A slack chain hangs at the rear of a clay thrower's head, and it must not drift into the pedal's post. Design the small guard that keeps it away.

Take the middle of the beam's top face at its rear end as datum, with x right and y forward. The beam is steel, 30 mm wide. A latch stands in a slot that begins at x = 8; its left face is at x = 8.5, and it swings rearward. The pedal's post and lever pass on the left, with the nearest side at x = -20. The chain runs from the latch's top down to the lever, behind the beam.

The chain weighs only 16 g and the guard stops nothing else, but it will be knocked in transport. Weatherproof, please; 3,000 a year.

With so little load, stiffness against knocks and the space between the neighbours decide the shape. One strip of 3 mm S235, laser cut and bent once, is enough.

The foot stands on edge along the beam for 20 mm, between x = 2.5 and 5.5. That leaves 2.5 mm to the latch's slot. From the bend, a 35 mm wing slants out to the left and rear, past the end of the beam, and comes between the chain and the post. Its tip ends at about x = -18, 2 mm short of the passing lever.

The guard is 32 mm high. The foot's front edge slopes back towards the top, and the wing's upper corner is rounded to 3 mm. It is welded to the beam and powder coated with it.

The model, in FreeCAD:

```python
"""Guard. Stands on the beam, left of the latch, and keeps the slack chain away from the post.

The origin is in the middle of the beam's top face, 394 mm ahead of its rear end, so the bend stands 10 mm ahead of that end.
"""

from math import cos, radians, sin
import FreeCAD as App
import Part
from FreeCAD import Vector

FRAME_T = 3
TUBE_W = 30
GUARD_BEND, GUARD_L, GUARD_H, GUARD_FOOT = (4, -384), 35, 32, 20
GUARD_SLANT = 54  # post and lever pass on its left


def polar(centre, radius, angle):
    return centre[0] + radius * cos(radians(angle)), centre[1] + radius * sin(radians(angle))


def prism(points, direction):
    return Part.Face(Part.makePolygon(points + points[:1])).extrude(direction)


def edge_at(shape, point):
    return min(shape.Edges, key=lambda edge: edge.CenterOfMass.distanceToPoint(point))


x, y = GUARD_BEND
tip = polar(GUARD_BEND, GUARD_L, 180 + GUARD_SLANT)
half_turn = (90 - GUARD_SLANT) / 2
mitre = FRAME_T / 2 / cos(radians(half_turn))
inside = polar(GUARD_BEND, mitre, 180 - half_turn)
outside = polar(GUARD_BEND, mitre, -half_turn)

# The sheet with a sharp bend
guard = prism(
    [
        Vector(*polar(tip, FRAME_T / 2, GUARD_SLANT + 90), 0),
        Vector(*inside, 0),
        Vector(x - FRAME_T / 2, y + GUARD_FOOT, 0),
        Vector(x + FRAME_T / 2, y + GUARD_FOOT, 0),
        Vector(*outside, 0),
        Vector(*polar(tip, FRAME_T / 2, GUARD_SLANT - 90), 0),
    ],
    Vector(0, 0, GUARD_H),
)

# Bent to an inside radius of the sheet's thickness
guard = guard.makeFillet(FRAME_T, [edge_at(guard, Vector(*inside, GUARD_H / 2))])
guard = guard.makeFillet(2 * FRAME_T, [edge_at(guard, Vector(*outside, GUARD_H / 2))])

# Upper corner of the free end
guard = guard.makeFillet(3, [edge_at(guard, Vector(*tip, GUARD_H))])

# Slanted end above the foot
guard = guard.cut(
    prism(
        [
            Vector(0, y + GUARD_FOOT, 0),
            Vector(0, y + GUARD_FOOT, GUARD_H),
            Vector(0, y + GUARD_FOOT / 2, GUARD_H),
        ],
        Vector(TUBE_W, 0, 0),
    )
)

result = guard
Part.show(result)
```
